- The removable half of a clamp that holds a straight welding torch by its neck.
- Datum: the torch's axis. The neck is 16 mm in diameter, insulated and round.
- The fixed half is 44.45 mm wide and 22.2 mm long along the torch. Its face stops 0.5 mm short of the axis, and it has two M5 threads, 15 mm to either side.
- The screws are M5 × 30, with cap heads.
- The torch weighs 0.9 kg and drags a cable. It must stay put, yet slide along its axis for setting once the screws are loosened.
- The clamp rides on a floating arm that presses a wheel on the work, so weight counts.
- Warm, with spatter about.
- Two on each machine, 40 a year.

Forty a year doesn't pay for a mould or a die, so the cap is milled from 6061-T6 bar, which also keeps the floating arm light. Its outline matches the fixed half, 44.45 × 22.2 mm.

The inner face stops 0.5 mm short of the torch's axis. Together with the other half that leaves a 1 mm gap, so the screws pull on the neck and never close metal to metal. The 16 mm groove is best bored with both halves screwed together over 1 mm packing.

The cap reaches 14 mm from the axis, with 6 mm of metal behind the torch. Two 5.5 mm holes take the screws and leave 4 mm beside the groove.

Even at 1 kN per screw and a friction of 0.15, the grip is about 600 N, far more than torch and cable pull.

The part in build123d (millimetres):

```python
"""Torch cap."""

from build123d import *

X, Y, Z = Vector(1, 0, 0), Vector(0, 1, 0), Vector(0, 0, 1)


def grid(xs, ys, zs):
    """Every point with one of these x, y and z; each is a number or several."""
    xs, ys, zs = (v if isinstance(v, (list, tuple)) else [v] for v in (xs, ys, zs))
    return [(x, y, z) for x in xs for y in ys for z in zs]


def span(size, middle=0):
    return (middle - size / 2, middle + size / 2)


CLEAR = {3: 3.4, 4: 4.5, 5: 5.5, 6: 6.6, 8: 9, 10: 11, 12: 13.5, 16: 17.5}  # ISO 273 medium
CLAMP_W = 44.45
CLAMP_H = 22.225
CLAMP_CAP_T = 14
CLAMP_GAP = 0.5
CLAMP_SCREW_PITCH = 30
TORCH_NECK = (16, 145)


def facing(point, way, across=None):
    """A place whose z points along way."""
    return Plane(origin=point, z_dir=way, x_dir=across or (Y if abs(way.X) > 0.9 else X)).location


def block(xs, ys, zs, mode=Mode.ADD):
    with Locations((min(xs), min(ys), min(zs))):
        Box(*(abs(b - a) for a, b in (xs, ys, zs)), align=Align.MIN, mode=mode)


def boss(points, way, d, length, mode=Mode.ADD):
    with Locations(*[facing(p, way) for p in points]):
        Cylinder(d / 2, length, align=(Align.CENTER, Align.CENTER, Align.MIN), mode=mode)


def drill(points, face, d, depth):
    """Holes into the face that looks along face."""
    boss(points, -face, d, depth, Mode.SUBTRACT)


def clamp_half(deep):
    """The torch's axis is y; the half lies under it."""
    block(span(CLAMP_W), span(CLAMP_H), (-deep, -CLAMP_GAP))
    drill([(0, CLAMP_H / 2, 0)], Y, TORCH_NECK[0], CLAMP_H)


with BuildPart() as cap:
    clamp_half(CLAMP_CAP_T)
    drill(grid(span(CLAMP_SCREW_PITCH), 0, 0), Z, CLEAR[5], CLAMP_CAP_T)

result = cap.part
```
